Design the pin that connects an autopilot ram to a boat's tiller arm. Heights are from the arm's top face.

The arm has a 20 mm hole and is 25 to 50 mm thick. Below it go a washer, 21 × 37 × 3 mm, and a 3/4-10 UNC locking nut, 22 mm high. Above it the ram's eye turns on a ball with a 17 mm bore, 14 mm wide. The ball's middle may be 20 mm up at most. A 5 mm seat washer, 30 across, lies under the ball and is countersunk to clear a root radius of up to 5 mm. A 3 mm washer and an R-clip of 2.5 mm wire go on top, and the ball needs 0.5 mm of end play.

The eye pulls and pushes sideways with 11.8 kN. Salt water is always near. 600 a year.

Bending where the journal leaves the arm decides this pin, so the ball must sit low and the root must be generous. It is turned from bright-drawn 316, with a yield of 350 MPa.

A flange, 30 mm across and 5 thick, rests on the arm. The ball's middle is then 17 mm up. The 16.96 mm journal rises from the flange in the full 5 mm radius. The journal's worst section is 3.5 mm above the flange. With the ball lifted by its 0.5 mm of end play, the lever there is 9 mm: 11,800 × 9 / 519 = 205 MPa nominal. With the notch effect I estimate 310, so the margin at peak load is thin.

This holds only while the nut keeps the flange down on the arm. If the flange lifts, the shank's 19.2 mm neck takes the bending at the arm's face: 11,800 × 17.5 / 695 = 297 MPa nominal, and about twice that at its 1 mm root radius, which is past yield. The flange touches the arm on a ring 23 to 29 mm across, less two flats, whose core radius is 5.5 mm in its weakest direction, so holding it down takes 11,800 × 17.5 / 5.5 = 37.5 kN. The nut must therefore be greased and tightened to about 145 N m. A pin that is round all over would turn with the locking nut, so the flange has two spanner flats, 27 mm across. They just clear the journal's root and take at most 6% off the core radius. The spanner goes on before the seat washer, which would be in its way.

Below the flange and a 2 mm neck, a 20 mm shank fills the arm's hole for 20 mm. In a plain corner the 1 mm root radius would foul a sharp-edged hole and hold the flange up to 1 mm off the arm, so it is sunk 0.4 mm into both the shank and the flange. There it clears the hole's edge by 0.15 mm, and the arm needs no chamfer. The washer passes over the shank, and with 63 mm of thread and run-out the nut clamps arms from 19 to 58 mm thick. A 3 mm cross hole, 29 mm up, takes the R-clip above the washer.

The part in CadQuery (millimetres):

```python
"""Tiller pin. z = 0 is its threaded lower end; the arm's top face lies at z = 85."""

import cadquery as cq

UNC34_D, UNC34_PITCH = 19.05, 2.54  # 3/4-10 UNC


def relief(d, pitch):
    """Diameter of the run-out groove of an outside thread."""
    return round(d - 1.5 * pitch, 1)


RUN = 0.04  # play of running and slip fits, off the shaft
EYE_BORE = 17
EYE_BALL_W = 14
TILLER_THREAD_L, TILLER_RELIEF_W, TILLER_SHANK_D, TILLER_FLANGE_AT, TILLER_FLANGE = 63, 4, 20, 85, (30, 5)
JOURNAL_ROOT_R = 5
SHANK_ROOT_R = 1
SHANK_SINK, SHANK_NECK_W, FLANGE_RECESS_D = 0.4, 2, 23  # the root radius is sunk into shank and flange, clear of a sharp-edged hole
TILLER_FLATS = 27  # across the flange, for a spanner that holds the pin against its nut
SEAT_WASHER_T = 5
EYE_WASHER = (30, 17, 3)
EYE_WASHER_AT = TILLER_FLANGE_AT + TILLER_FLANGE[1] + SEAT_WASHER_T + EYE_BALL_W + 0.5  # the eye keeps 0.5 of end play
R_CLIP_AT = EYE_WASHER_AT + EYE_WASHER[2] + 1.5
TILLER_PIN_L = R_CLIP_AT + 7
CLIP_HOLE_D = 3

flange_d, flange_t = TILLER_FLANGE
neck, root = TILLER_SHANK_D - 2 * SHANK_SINK, TILLER_FLANGE_AT + SHANK_SINK
run_out, eye, seat = TILLER_THREAD_L - TILLER_RELIEF_W, EYE_BORE - RUN, TILLER_FLANGE_AT + flange_t
relief_d = relief(UNC34_D, UNC34_PITCH)
shank_chamfer = (TILLER_SHANK_D - UNC34_D) / 2

pin = (
    cq.Workplane("XZ")
    # thread and its run-out groove
    .moveTo(0, 0)
    .lineTo(UNC34_D / 2 - 1.8, 0)
    .lineTo(UNC34_D / 2, 1.8)
    .lineTo(UNC34_D / 2, run_out)
    .lineTo(relief_d / 2, run_out)
    .lineTo(relief_d / 2, TILLER_THREAD_L)
    # shank, with its neck and root radius
    .lineTo(TILLER_SHANK_D / 2 - shank_chamfer, TILLER_THREAD_L)
    .lineTo(TILLER_SHANK_D / 2, TILLER_THREAD_L + shank_chamfer)
    .lineTo(TILLER_SHANK_D / 2, TILLER_FLANGE_AT - SHANK_NECK_W)
    .lineTo(neck / 2, TILLER_FLANGE_AT - SHANK_NECK_W + 1)
    .lineTo(neck / 2, root - SHANK_ROOT_R)
    .tangentArcPoint((SHANK_ROOT_R, SHANK_ROOT_R))
    # flange
    .lineTo(FLANGE_RECESS_D / 2, root)
    .lineTo(FLANGE_RECESS_D / 2, TILLER_FLANGE_AT)
    .lineTo(flange_d / 2 - 0.5, TILLER_FLANGE_AT)
    .lineTo(flange_d / 2, TILLER_FLANGE_AT + 0.5)
    .lineTo(flange_d / 2, seat - 0.5)
    .lineTo(flange_d / 2 - 0.5, seat)
    # journal
    .lineTo(eye / 2 + JOURNAL_ROOT_R, seat)
    .tangentArcPoint((-JOURNAL_ROOT_R, JOURNAL_ROOT_R))
    .lineTo(eye / 2, TILLER_PIN_L - 1.5)
    .lineTo(eye / 2 - 1.5, TILLER_PIN_L)
    .lineTo(0, TILLER_PIN_L)
    .close()
    .revolve(360, (0, 0, 0), (0, 1, 0))
)

# spanner flats
flats = (
    cq.Workplane("XY", origin=(0, 0, TILLER_FLANGE_AT + flange_t / 2))
    .pushPoints([(0, side * (TILLER_FLATS / 2 + 2)) for side in (-1, 1)])
    .box(flange_d, 4, flange_t + 2)
)

clip_hole = (
    cq.Workplane("YZ", origin=(0, 0, R_CLIP_AT))
    .circle(CLIP_HOLE_D / 2)
    .extrude(EYE_BORE, both=True)
)

result = pin.cut(flats).cut(clip_hole)
```
